- Long base member of a self-driving picking rack. It joins two drive units below to three cross tubes above, and carries link cables.
- Datum: lower outer edge at mid-length; x along, y inward, z up. The rack's end posts stand against x = ±500.
- Drive units press on the underside, each with four M8 cap screws (heads 13 mm) put in from above: x = ±406 and ±486, y = 12 and 72. A loose plate, 100 × 75 × 4, lies under each set of heads, centred on it.
- Cross tubes, 40 wide and 75 high, rest at z = 17, centred on x = 0 and ±480. Their ends reach y = 2.3. The outer two have 14 mm holes right through them, above the screws at x = ±486.
- A grommet for a 24 × 52 slot, long side across, sits at x = ±313, y = 42.
- Load: 981 N up from each drive unit, at x = ±470, y = 42.
- Indoor, dry, frequent bumps. 1,000 a year.

The rail needs a flat foot for the drive units, a ledge for the tubes and a sheltered way for cables. One 2 mm DC01 sheet gives all three with three bends, laser-cut and then powder-coated after welding.

The foot is 84 mm wide, so the 75 mm plate lies flat between the bend radii. Its edge turns up to z = 17. That lip stiffens the foot, carries the tubes and closes the cable trough. The web is 95 mm high, and a 25 mm flange stiffens its top.

That flange covers the screws at y = 12. A 14 mm hole above each lets the 13 mm head and its key through. These holes end only 1 mm from the bend, which would pull them out of shape: they are cut 8 mm in the flat sheet, 4 mm from the bend, and opened to 14 mm after bending. The program builds both states: unfold `bent_rail` for the laser; `result` is the finished rail. The screw holes themselves are 9 mm. The web also has several groups of 9 × 5 mm slots. At x = ±22 they would cut into the seams along the middle tube's sides, at x = ±20. They stand at x = ±32 instead, which leaves 7.5 mm of whole sheet beside each seam.

CAD program (FreeCAD, mm):

```python
"""Side rail. Its foot is a trough that takes the screws of the modules (the drive units) and the link cables.
z counts from the floor here: the rail's underside, z = 0 in the brief, is at z = 160."""

import FreeCAD as App
import Part
from FreeCAD import Vector

RACK_L = 1000
RACK_W = 720
RACK_T = 2
MOUNT_Z, RAIL_TOP, LIP_Z = 160, 255, 177
RAIL_FOOT, RAIL_FLANGE = 84, 25
RAIL_SLOT_X, RAIL_SLOT_Z = (-492, -32, 32, 492), (215, 240)  # 32 keeps clear of the middle tube's seams, at x = -20 and 20
RAIL_ROW_X, RAIL_ROW_Z = (-492, -470, -448, -32, 0, 32, 448, 470, 492), 190
KEY_HOLE_D = 14  # lets a mounting screw and its key through
CABLE_SLOT_X, CABLE_SLOT = -157, (24, 52, 6)  # in the side rail's foot behind each module
WHEELBASE, TRACK = 940, 636
M8_HOLES = tuple((x, y) for x in (16, -64) for y in (-30, 30))


def fillet_bends(solid, corners, radius):
    """Round the full-length edges that run through the corners (y, z)."""
    edges = [e for e in solid.Edges if abs(e.Length - RACK_L) < 1e-3
             and any(e.CenterOfMass.distanceToPoint(Vector(0, y, z)) < 1e-3 for y, z in corners)]
    return solid.makeFillet(radius, edges)


def slot(x, z, upright=False):
    """A slot through the rail's web, 9 long and 5 wide."""
    r = 5 / 2
    reach = 9 / 2 - r
    a, b = Vector(-reach, 0, -r), Vector(reach, 0, -r)
    c, d = Vector(reach, 0, r), Vector(-reach, 0, r)
    wire = Part.Wire([
        Part.LineSegment(a, b).toShape(),
        Part.Arc(b, Vector(reach + r, 0, 0), c).toShape(),
        Part.LineSegment(c, d).toShape(),
        Part.Arc(d, Vector(-reach - r, 0, 0), a).toShape(),
    ])
    solid = Part.Face(wire).extrude(Vector(0, RACK_T, 0))
    if upright:
        solid.rotate(Vector(0, 0, 0), Vector(0, 1, 0), 90)
    solid.translate(Vector(x, 0, z))
    return solid


def cable_slot(x, y):
    length, width, radius = CABLE_SLOT
    box = Part.makeBox(length, width, RACK_T, Vector(x - length / 2, y - width / 2, MOUNT_Z))
    return box.makeFillet(radius, [e for e in box.Edges if abs(e.Length - RACK_T) < 1e-3])


RAIL_MODULE_Y = (RACK_W - TRACK) / 2
RAIL_KEY_HOLES = [(end * (WHEELBASE / 2 + x), RAIL_MODULE_Y + y) for end in (-1, 1) for x, y in M8_HOLES if y < 0]

# The folded sheet; inside radius one thickness
outer = [(0, RAIL_TOP), (0, MOUNT_Z), (RAIL_FOOT, MOUNT_Z)]
inner = [(RACK_T, RAIL_TOP - RACK_T), (RACK_T, MOUNT_Z + RACK_T), (RAIL_FOOT - RACK_T, MOUNT_Z + RACK_T)]
section = ([(RAIL_FLANGE, RAIL_TOP)] + outer + [(RAIL_FOOT, LIP_Z), (RAIL_FOOT - RACK_T, LIP_Z)]
           + inner[::-1] + [(RAIL_FLANGE, RAIL_TOP - RACK_T)])
points = [Vector(-RACK_L / 2, y, z) for y, z in section]
rail = Part.Face(Part.makePolygon(points + points[:1])).extrude(Vector(RACK_L, 0, 0))
rail = fillet_bends(rail, outer, 2 * RACK_T)
rail = fillet_bends(rail, inner, RACK_T)

cuts = [slot(x, z, upright=True) for x in RAIL_SLOT_X for z in RAIL_SLOT_Z]
cuts += [slot(x, RAIL_ROW_Z) for x in RAIL_ROW_X]
for end in (-1, 1):
    for x, y in M8_HOLES:
        cuts.append(Part.makeCylinder(9 / 2, RACK_T, Vector(end * (WHEELBASE / 2 + x), RAIL_MODULE_Y + y, MOUNT_Z)))
    cuts.append(cable_slot(end * (WHEELBASE / 2 + CABLE_SLOT_X), RAIL_MODULE_Y))
for x, y in RAIL_KEY_HOLES:
    cuts.append(Part.makeCylinder(KEY_HOLE_D / 2, RACK_T, Vector(x, y, RAIL_TOP - RACK_T)))

result = rail.cut(cuts)
Part.show(result)
```
